This is the wheel body of a 410 g robot car for schools. It carries a rubber tyre and takes its drive from a plastic shaft. Pupils pull it off by hand to clean it and push it back on.

Datum: the wheel's axis, with z = 0 at its mid-plane and z positive away from the car. The shaft is 5.4 mm across with flats 3.7 mm apart; the flats run from a 7 mm shoulder at z = -18.8 to the shaft's end at z = -10.5. A fixed plate with an 11 mm bore round the shaft lies between z = -19.6 and -16.6. Screw heads on it reach z = -14.2, up to 24.6 mm from the axis. The tyre's two beads have a 52.8 mm bore and lie between 10.1 and 12.7 mm each side of the mid-plane.

Worst load is 14 N radial and 0.078 N m. Make 4,000 a year.

At 4,000 a year with a shaped socket, this is a moulding; ABS is stiff and holds size.

The barrel is 54 mm across and 26 wide, so it stretches the beads by 1.2 mm. A land 0.6 mm high at its edges and 0.8 mm at its crest fills the space between the beads and keeps them apart. The mould parts at the land's crest.

The hub passes into the plate's bore. It is 8.3 mm across at its mouth, 1.3 mm clear all round, and stops 0.4 mm before the shoulder. Its socket has 0.2 mm of play on the shaft, so flats drive it without a press fit. Four ribs, 0.15 mm wide, stand 0.05 mm into the shaft's round sides. They crush a little and hold the wheel, yet let it come off by hand.

Five spokes join hub and barrel near the outer face, and the barrel ends 1.2 mm short of the screw heads. The spokes are cored from behind to walls of about 1.4 mm, against sink marks. The radius between spokes is 4 mm, because one of 8 mm would thicken these walls to 3 mm toward the hub and leave a solid corner nearly 4 mm thick, which can sink on the outer face. With 4 mm the corner is still a little under 3 mm thick, so a faint sink may show there.

The model, in FreeCAD:

```python
"""Rim."""

import math
import FreeCAD as App
import Part
from FreeCAD import Vector

WHEEL_W = 26
RIM_D = 54
WHEEL_Y = 78.5
BARREL_WALL, LAND_RISE, LAND_HALF = 1.5, 0.6, 10.2  # the tyre's beads sit on each side of the land
LIP_R, LEDGE_R, LEDGE_Z, SPOKE_BACK, SPOKE_FACE = 24.3, 22.3, 9, 7.4, 12.5
SPOKES, SPOKE_ROOT_W, SPOKE_TIP_W, SPOKE_TIP_R, SPOKE_VALLEY, SPOKE_WALL = 5, 9.6, 7.8, 23.2, 4, 1.4  # a larger valley radius would thicken the walls toward the hub
DISH_D, DISH_Z, CAP_D, CAP_Z, STUD_D, STUD_R = 18, 9.4, 9.6, 11.6, 1.6, 6.8
HUB_D, HUB_END, HUB_CORE = 8.4, -18.4, 3.4
HUB_PLAY, HUB_CORNER, HUB_TIGHT, RIB_W, RIB_ANGLE = 0.2, 0.7, 0.1, 0.15, 30  # only four crush ribs grip the shaft, so that every wheel holds and comes off by hand
MOTOR_Y, DRAFT = 49.5, 1
SHAFT_D = 5.4
SHAFT_FLATS = 3.7
SHAFT_HALF = 18.5
SLOPE = math.tan(math.radians(DRAFT))
CORE_SLOPE = 0.6 * SLOPE


def polar(r, degrees):
    return r * math.cos(math.radians(degrees)), r * math.sin(math.radians(degrees))


def peg(x, y, z0, z1, d, slope):
    """A round boss or core pin, d across at z0, that narrows toward z1 by its draft."""
    h = abs(z1 - z0)
    return Part.makeCone(d / 2, d / 2 - slope * h, h, Vector(x, y, z0), Vector(0, 0, z1 - z0))


def turned(points):
    """The solid of revolution about z of an outline of (radius, z)."""
    outline = [Vector(x, 0, z) for x, z in points]
    face = Part.Face(Part.makePolygon(outline + outline[:1]))
    return face.revolve(Vector(0, 0, 0), Vector(0, 0, 1), 360)


def flatted(d, flats, z, h):
    """A round bar with two flats, parallel to x."""
    y = flats / 2
    x = math.sqrt((d / 2) ** 2 - y ** 2)
    a, b, c, e = Vector(x, -y, z), Vector(x, y, z), Vector(-x, y, z), Vector(-x, -y, z)
    wire = Part.Wire([
        Part.Arc(a, Vector(d / 2, 0, z), b).toShape(),
        Part.LineSegment(b, c).toShape(),
        Part.Arc(c, Vector(-d / 2, 0, z), e).toShape(),
        Part.LineSegment(e, a).toShape(),
    ])
    return Part.Face(wire).extrude(Vector(0, 0, h))


def star(inset, z):
    """The outline of the five spokes, drawn in by inset for draft."""
    step = math.pi / SPOKES
    root = SPOKE_ROOT_W / 2 / math.tan(step)
    lean = math.atan2((SPOKE_ROOT_W - SPOKE_TIP_W) / 2, SPOKE_TIP_R - root)
    # the valley's arc, and where it meets the side of a spoke
    centre = math.hypot(root, SPOKE_ROOT_W / 2) + SPOKE_VALLEY / math.sin(step + lean)
    radius = SPOKE_VALLEY + inset
    x = centre * math.cos(step) - radius * math.sin(lean)
    y = centre * math.sin(step) - radius * math.cos(lean)
    tip_x = SPOKE_TIP_R - inset
    tip_y = SPOKE_TIP_W / 2 - inset * (1 - math.sin(lean)) / math.cos(lean)

    def point(px, py, k):
        angle = math.degrees(math.atan2(py, px)) + k * 360 / SPOKES - 90
        return Vector(*polar(math.hypot(px, py), angle), z)

    edges = []
    for k in range(SPOKES):
        valley = Vector(*polar(centre - radius, (k - 0.5) * 360 / SPOKES - 90), z)
        side = [point(x, -y, k), point(tip_x, -tip_y, k), point(tip_x, tip_y, k), point(x, y, k)]
        edges.append(Part.Arc(point(x, y, k - 1), valley, side[0]).toShape())
        edges += [Part.LineSegment(p, q).toShape() for p, q in zip(side, side[1:])]
    return Part.Wire(edges)


def spoke_hollows():
    """The spokes are cored out from behind."""
    width = SPOKE_ROOT_W - 2 * SPOKE_WALL - 0.2
    x0, x1 = DISH_D / 2 + SPOKE_WALL, SPOKE_TIP_R - SPOKE_WALL
    lean = math.radians(90 - 85)
    height = SPOKE_FACE - SPOKE_BACK - SPOKE_WALL

    def outline(inset, z):
        a, b = x0 + inset, x1 - inset
        ya, yb = (width / 2 - (x - x0) * math.tan(lean) - inset / math.cos(lean) for x in (a, b))
        return Part.makePolygon([Vector(a, -ya, z), Vector(b, -yb, z), Vector(b, yb, z), Vector(a, ya, z), Vector(a, -ya, z)])

    hollow = Part.makeLoft([outline(0, SPOKE_BACK), outline(height * math.tan(math.radians(2)), SPOKE_BACK + height)], True, True)
    return [hollow.rotated(Vector(0, 0, 0), Vector(0, 0, 1), k * 360 / SPOKES - 90) for k in range(SPOKES)]


def hub_socket(z, h):
    """Takes the TT shaft, 5.4 with flats 3.7 apart, between ribs on its round sides."""
    room, crests = (flatted(d, SHAFT_FLATS + HUB_PLAY, z, h) for d in (SHAFT_D + HUB_PLAY, SHAFT_D - HUB_TIGHT))
    room = room.makeFillet(HUB_CORNER, [e for e in room.Edges if e.BoundBox.ZLength > h / 2])
    for side in (-1, 1):
        rib = Part.makeBox(HUB_D, RIB_W, h + 2, Vector(-HUB_D / 2, -RIB_W / 2, z - 1))
        room = room.cut(rib.rotated(Vector(0, 0, 0), Vector(0, 0, 1), side * RIB_ANGLE))
    return room.fuse(crests).removeSplitter()


r, half = RIM_D / 2, WHEEL_W / 2
barrel = [(r, half), (r + 0.05, LAND_HALF + 0.2), (r + LAND_RISE, LAND_HALF - 0.4), (r + LAND_RISE + LAND_HALF * SLOPE, 0)]
inside = [(r - BARREL_WALL + 0.1, -half), (r - BARREL_WALL - 0.15, SPOKE_BACK), (LEDGE_R, SPOKE_BACK), (LEDGE_R + 0.1, LEDGE_Z), (LIP_R - 0.4, LEDGE_Z), (LIP_R, half - 0.4), (LIP_R + 0.4, half)]
spokes = Part.makeLoft([star(0, SPOKE_BACK), star(0.3, SPOKE_FACE)], True, False)
socket_end = SHAFT_HALF - (WHEEL_Y - MOTOR_Y)

rim = turned([*barrel, *[(x, -z) for x, z in barrel[-2::-1]], *inside])
rim = rim.fuse(spokes).removeSplitter()
rim = rim.cut(spoke_hollows())
rim = rim.cut(peg(0, 0, SPOKE_FACE, DISH_Z, DISH_D, 0.2))
rim = rim.fuse(peg(0, 0, DISH_Z, CAP_Z, CAP_D, 0.15)).removeSplitter()
rim = rim.fuse([peg(*polar(STUD_R, k * 360 / SPOKES + 90), DISH_Z, DISH_Z + 1, STUD_D, 0.1) for k in range(SPOKES)]).removeSplitter()
rim = rim.fuse(peg(0, 0, SPOKE_BACK, HUB_END, HUB_D + (SPOKE_BACK - HUB_END) * SLOPE, CORE_SLOPE)).removeSplitter()
rim = rim.cut(hub_socket(HUB_END, socket_end - HUB_END))
rim = rim.cut(peg(0, 0, HUB_END, HUB_END + 0.9, SHAFT_D + 0.6, 1.4))
rim = rim.cut(peg(0, 0, socket_end, CAP_Z - 1.6, HUB_CORE, CORE_SLOPE))

result = rim.removeSplitter()
Part.show(result)
```
